The front lower edge of a trailer's cloth hood is a raw cut that would fray and flap. It needs an edging, 20 a year.

Looking down on the edge, with y measured from the trailer's middle: the hood's outside runs straight across to y = 254 mm on each side, then turns back round a shoulder of 39 mm radius. The hood's side pieces take over there, with their outer faces at y = 291 mm. The edging is sewn to the outside of the cloth, starting at the hem and going upward. It should end flush with the side pieces' faces. Road spray, sun and the pull of two elastic cords at the hem are what it has to stand.

An edging that is sewn round a shoulder must bend easily and take a needle, so I use fabric tape, cut as a straight strip and bent only when it is sewn on. No shaped piece is needed, because the shoulder curves in one direction only.

The strip is 11 mm wide and 2 mm thick. It follows the straight front and then 60 degrees of each shoulder, with 3 mm of straight tail. That brings its outer face to y = 291 mm, flush with the side pieces.

The strip covers only the outside of the cloth and ends level with the hem. It stiffens the edge against flapping, but with a plain straight seam the raw cut would stay bare and could fray up to the stitches. So the lower seam is a zigzag, 5 mm wide, that reaches over the cut and binds cloth and strip together. Past each end of the strip it runs on over the last 5 mm of bare cut, up to the side piece; the strip's own two ends are oversewn in the same way. The program draws the strip without its stitches.

The cut length follows from the path along the cloth: 508 + 2 x 40.8 + 2 x 3 = 596 mm.

The part in FreeCAD (millimetres):

```python
"""Nose binding."""

import math
import FreeCAD as App
import Part
from FreeCAD import Vector

CLOTH = 1
HOOD_HALF = 254
RIDGE_R = 38
BINDING_W, BINDING_T = 11, 2


def polar(r, degrees):
    return Vector(r * math.cos(math.radians(degrees)), r * math.sin(math.radians(degrees)), 0)


NOSE_WRAP = 60  # degrees that the nose binding follows the shoulders


def nose_line(r):
    """The edges of one side of the binding, from end to end, and its two end points."""
    centre = Vector(-RIDGE_R - CLOTH, HOOD_HALF, 0)
    start, middle, end = [centre + polar(r, a) for a in (0, NOSE_WRAP / 2, NOSE_WRAP)]
    tip = end + polar(3, 90 + NOSE_WRAP)
    start2, middle2, end2, tip2 = [Vector(p.x, -p.y, 0) for p in (start, middle, end, tip)]
    edges = [
        Part.LineSegment(tip2, end2).toShape(),
        Part.Arc(end2, middle2, start2).toShape(),
        Part.LineSegment(start2, start).toShape(),
        Part.Arc(start, middle, end).toShape(),
        Part.LineSegment(end, tip).toShape(),
    ]
    return edges, tip2, tip


inner, inner_first, inner_last = nose_line(RIDGE_R + CLOTH)
outer, outer_first, outer_last = nose_line(RIDGE_R + CLOTH + BINDING_T)

# the hem's raw cut lies at z = 0; the lower seam, a zigzag 5 wide, reaches over it and is not drawn
band = Part.Wire([
    *outer,
    Part.LineSegment(outer_last, inner_last).toShape(),
    *inner[::-1],
    Part.LineSegment(inner_first, outer_first).toShape(),
])
tape = Part.Face(band).extrude(Vector(0, 0, BINDING_W))

result = tape
Part.show(result)
```
